A battery drawer in a drone's nose needs a latch that fingertips pull forward to open. From its pivot axis, with y aft and z up, in mm: two 3 mm pins carry it at x = ±30.5 to ±40.5. A fixed plate, from z = -0.5 to 2, starts at y = 11.5 and has slots 5 wide at x = ±36, from y = 16 to 24. Two springs of 1.6 N/mm, 11 long when free and 3 in the bore, push forward from y = 10.5 at x = ±36 and z = -9. Fingers reach it in a pocket 52 wide with its roof at z = 16, and the drawer stops it after 12°. Shut, it rests on two sills of the drawer at z = 2.3, from y = 6 to 10.5 at x = ±36. It must snap shut by itself as the drawer goes in, and hold 255 N pulling the drawer forward. It gets wet; make 100 a year.

One strip of 1.5 mm stainless 304 does the whole job: a paddle across the front and two cheeks bent back from it, each with pivot hole, spring tang and hook. It is laser cut, bent and tumbled, and needs no coating against rain.

The springs are fitted at 8.5 mm, so each pushes with 4 N. At the paddle, 11 mm above the pivot, that is 2 × 4 × 9/11 = 7 N to start and about 12 N at the stop. By then the hooks have risen clear of the plate by 0.9 mm.

The hooks fill the plate's full 2.5 mm. The pull acts 0.75 mm above the pivot, so it turns them further shut. In the 7 mm deep neck, 128 N a hook gives about 65 MPa with bending. A 35° ramp behind each hook lifts it over the plate's edge when the drawer goes in.

The part in CadQuery (millimetres):

```python
"""Latch."""

import math

import cadquery as cq

LATCH_X = 36
LATCH_T = 1.5
LATCH_PIN = (3, 10)
PADDLE = (-7, 6.5, 15.5)
HOOK_Y = 16.4
HOOK_UNDER = 2.3
SPRING_AT = (2, -9)
SPRING_TANG = 2.4

BEND_Y, SPRING_Y, SPRING_Z = PADDLE[0] + 2 * LATCH_T, *SPRING_AT
CHEEK = [
    (BEND_Y, PADDLE[2]), (BEND_Y, PADDLE[1]), (BEND_Y + 0.5, PADDLE[1] - 1), (BEND_Y + 0.5, -2),
    (-1.5, SPRING_Z - 3), (SPRING_Y, SPRING_Z - 3),  # eye and tail
    *((SPRING_Y + y * SPRING_TANG, SPRING_Z + z * SPRING_TANG / 2) for y, z in ((0, -1), (1, -1), (1, 1), (0, 1))),
    (SPRING_Y, SPRING_Z + 4), (4.5, -2), (4.5, HOOK_UNDER),
    (HOOK_Y, HOOK_UNDER), (HOOK_Y, -0.5), (HOOK_Y + 1.2, -0.5), (HOOK_Y + 7.6, 4), (HOOK_Y + 7.6, 6),
    (HOOK_Y + 3.6, HOOK_UNDER + 7), (5, HOOK_UNDER + 7), (0, PADDLE[2]),  # hook, with a ramp of 35 degrees
]


def paddle_plan():
    """The latch's paddle and its two bends, from above."""
    half = LATCH_X + LATCH_T / 2
    bend_x = half - 2 * LATCH_T
    outer, inner = 2 * LATCH_T * math.sqrt(0.5), LATCH_T * math.sqrt(0.5)
    return (
        cq.Workplane("XY", origin=(0, 0, PADDLE[1]))
        .moveTo(0, PADDLE[0])
        .lineTo(bend_x, PADDLE[0])
        .threePointArc((bend_x + outer, BEND_Y - outer), (half, BEND_Y))
        .lineTo(half - LATCH_T, BEND_Y)
        .threePointArc((bend_x + inner, BEND_Y - inner), (bend_x, BEND_Y - LATCH_T))
        .lineTo(0, BEND_Y - LATCH_T)
        .mirrorY()
    )


latch = paddle_plan().extrude(PADDLE[2] - PADDLE[1])
for side in (-1, 1):
    latch = latch.union(
        cq.Workplane("YZ", origin=(side * LATCH_X, 0, 0))
        .polyline(CHEEK)
        .close()
        .extrude(LATCH_T / 2, both=True)
    )
latch = latch.cut(cq.Workplane("YZ").circle(LATCH_PIN[0] / 2 + 0.1).extrude(1.5 * LATCH_X, both=True))

result = latch
```
